In the nose of a toy quadcopter, a small lamp must show as a round light.
- Datum: the point on the body's nose square behind the middle of the lens's face; the nose slopes at 60° to the level; x forward, z up, mm.
- In front: a cover 1.05 thick, with a level hole, its axis at z 0.525, that looks 3.4 round on the slope. It goes on from above with this part already in the hole, and can hold it.
- Behind: a recess in the body 1.2 deep, square to the slope, and 6.7 wide, open upward from z -0.4. A way 4.7 wide leads on to the lamp; it is cut through the nose from z -4 up, so it is open below the recess too.
- Lamp: 0.8 x 2 x 1.25 (x, y, z), green, 20 mA. Its back is at x -3.25, its middle at z 0.525. It must be held in line.
- The part mustn't turn or fall out. No load but handling.
- Quantity: 200,000 a year.

Light has to travel about 3.4 mm from the lamp to the skin, so lens and light pipe are one piece of clear-moulding polycarbonate, lightly smoked and polished.

The front is a 3.2 plug, 0.1 clear in the hole a side, with a dome 0.4 high. Behind it sits a flange 4.3 across, too wide for the hole, and wings 6.4 wide that lie in the recess and stop it turning. Both are 1.05 thick, which leaves 0.15 of the recess free. With the cover on, nothing else is needed to hold it.

The pipe is 3.5 thick, straight and level, with 1° of draft. A pocket 2.1 x 1.35 in its end takes the lamp with 0.05 a side, so the lamp is in line before it is glued. The injection mould opens along the pipe.

The model, in CadQuery:

```python
"""Nose lens."""

from math import asin, cos, radians, sin, tan
import cadquery as cq

DRAFT = 1
PLAY = 0.1  # a side, where mouldings run on each other
NOSE_Z = 7.3
NOSE_X = 26.6
NOSE_SLOPE = 60
COVER_T = 1.05
LENS_Z, LENS_D, LENS_DOME = 10.5, 3.2, 0.4
FLANGE_D, WINGS, WINGS_UP, FLANGE_T = 4.3, (3.2, 6.4), 0.8, 1.05  # behind the cover
PIPE_D, PIPE_X, LAMP = 3.6, 21.5, (0.8, 2, 1.25)  # light pipe, and the 0805 lamp in its end
EDGE_R = 0.6
FAR = 80


def slope(angle):
    return tan(radians(angle))


LENS_X = NOSE_X - (LENS_Z - NOSE_Z) / slope(NOSE_SLOPE)
NOSE_PLANE = cq.Plane(
    origin=(0, 0, 0),
    xDir=(cos(radians(NOSE_SLOPE)), 0, -sin(radians(NOSE_SLOPE))),
    normal=(sin(radians(NOSE_SLOPE)), 0, cos(radians(NOSE_SLOPE))),
)
ACROSS_NOSE = 1 / sin(radians(NOSE_SLOPE))  # a thickness on the nose, measured along x
LENS_UP = COVER_T / slope(NOSE_SLOPE)  # up the slope, to the level axis of the lens
LAMP_Z = LENS_Z + COVER_T * cos(radians(NOSE_SLOPE))


def level_prism(wire, thickness):
    """An outline on the nose's slope, extruded level towards the back."""
    solid = cq.Solid.extrudeLinear(wire, [], cq.Vector(-thickness * ACROSS_NOSE, 0, 0))
    return cq.Workplane(obj=solid)


def make_nose_lens():
    r = LENS_D / 2
    dome_r = (r**2 + LENS_DOME**2) / (2 * LENS_DOME)
    half = asin(r / dome_r) / 2
    top = COVER_T + LENS_DOME
    dome = (
        cq.Workplane(cq.Plane(origin=(0, 0, 0), xDir=NOSE_PLANE.xDir, normal=(0, -1, 0)))
        .moveTo(0, COVER_T)
        .lineTo(r, COVER_T)
        .threePointArc((dome_r * sin(half), top - dome_r * (1 - cos(half))), (0, top))
        .close()
        .revolve(360, (0, 0), (0, 1))
    )

    # A level plug through the cover, round on the nose's slope
    plug = cq.Workplane(NOSE_PLANE).workplane(offset=COVER_T).circle(r).val()

    # flange and wings
    flange = cq.Workplane(NOSE_PLANE).center(-LENS_UP, 0).circle(FLANGE_D / 2).val()
    wings = cq.Workplane(NOSE_PLANE).center(-LENS_UP - WINGS_UP, 0).rect(*WINGS).val()
    wings = wings.fillet2D(EDGE_R, wings.Vertices())

    # A straight light pipe, with the lamp in its end
    end, level = PIPE_X - LENS_X, LAMP_Z - LENS_Z
    pipe = (
        cq.Workplane("XZ", origin=(0, 0, level))
        .polyline([(1, 0), (1, PIPE_D / 2), (end, PIPE_D / 2 - (1 - end) * slope(DRAFT)), (end, 0)])
        .close()
        .revolve(360, (0, 0), (1, 0))
    )
    behind = cq.Workplane(NOSE_PLANE).workplane(offset=-FLANGE_T / 2).rect(2 * FAR, 2 * FAR).extrude(-FAR)
    lamp = cq.Workplane("XY", origin=(end, 0, level)).box(
        LAMP[0], LAMP[1] + PLAY, LAMP[2] + PLAY, centered=(False, True, True)
    )

    return (
        level_prism(flange, FLANGE_T)
        .union(level_prism(wings, FLANGE_T))
        .union(level_prism(plug, COVER_T))
        .union(dome)
        .union(pipe.intersect(behind))
        .cut(lamp)
    )


result = make_nose_lens()
```
